Please design the foot for the front end of a portable generator, which rests on two feet and two wheels. Weight with fuel is 57 kg, of which a foot carries about 155 N. The engine shakes, and the ground may be wet paving, grass or a truck bed.

The foot fills the 43 mm between the ground and the flat underside of the machine's plastic floor. One M8 flange bolt holds it from below: flange 18 mm across, head 8.1 high, driven by a socket. The bolt clamps a steel sleeve, 12 mm across, which stands out 9 mm below the floor; the bolt must end up tight on the sleeve. The floor's outer edge is 27.5 mm from the bolt's axis, and the foot should not show beyond it. We use 100,000 a year.

Grip and damping call for rubber. Natural rubber, compression moulded, does both, and the shape pulls straight out of its mould.

The top is 54 x 78 mm, just inside the floor's edge, and the foot narrows to 40 x 52 mm at the ground. Less the bore and grooves, about 1,390 mm² touches, so 155 N gives 0.11 MPa.

The bolt head hides in a bore that is 25 mm across at the ground and about 23 at its seat, with room for the flange. The seat is 33 mm up, which leaves 10 mm of rubber under the floor. The sleeve covers only 9 of these, so the flange squeezes the rubber by 1 mm and then stops hard on steel. The hole for the sleeve is 3 % undersize and holds it during assembly. Two grooves across the sole, 2.5 mm wide and 1 deep, help on wet ground.

The model, in CadQuery:

```python
"""Foot."""

from math import radians, tan
import cadquery as cq

DRAFT = tan(radians(1))
FLOOR_Z = 43
SLEEVE_D = 12
FOOT_SEAT = 33

# flared body with rounded corners
bottom = cq.Sketch().rect(40, 64).vertices().fillet(7)
top = cq.Sketch().rect(54, 78).vertices().fillet(14)
body = (
    cq.Workplane("XY")
    .placeSketch(bottom, top.moved(cq.Location(cq.Vector(0, 0, FLOOR_Z))))
    .loft(ruled=True)
)

# sloping ends
ends = (
    cq.Workplane("YZ")
    .polyline([(-26, 0), (26, 0), (40, FLOOR_Z), (-40, FLOOR_Z)])
    .close()
    .extrude(30, both=True)
)

# drafted socket with the sleeve hole above its seat
seat_r = 25 / 2 - 2 * DRAFT * FOOT_SEAT
sleeve_r = 0.97 * SLEEVE_D / 2
bore = (
    cq.Workplane("XZ")
    .polyline([
        (0, 0),
        (25 / 2, 0),
        (seat_r, FOOT_SEAT),
        (sleeve_r, FOOT_SEAT),
        (sleeve_r, FLOOR_Z),
        (0, FLOOR_Z),
    ])
    .close()
    .revolve(360, (0, 0, 0), (0, 1, 0))
)

tread = cq.Workplane("XY").pushPoints([(0, -17), (0, 17)]).box(50, 2.5, 2)

result = body.intersect(ends).cut(bore).cut(tread)
```
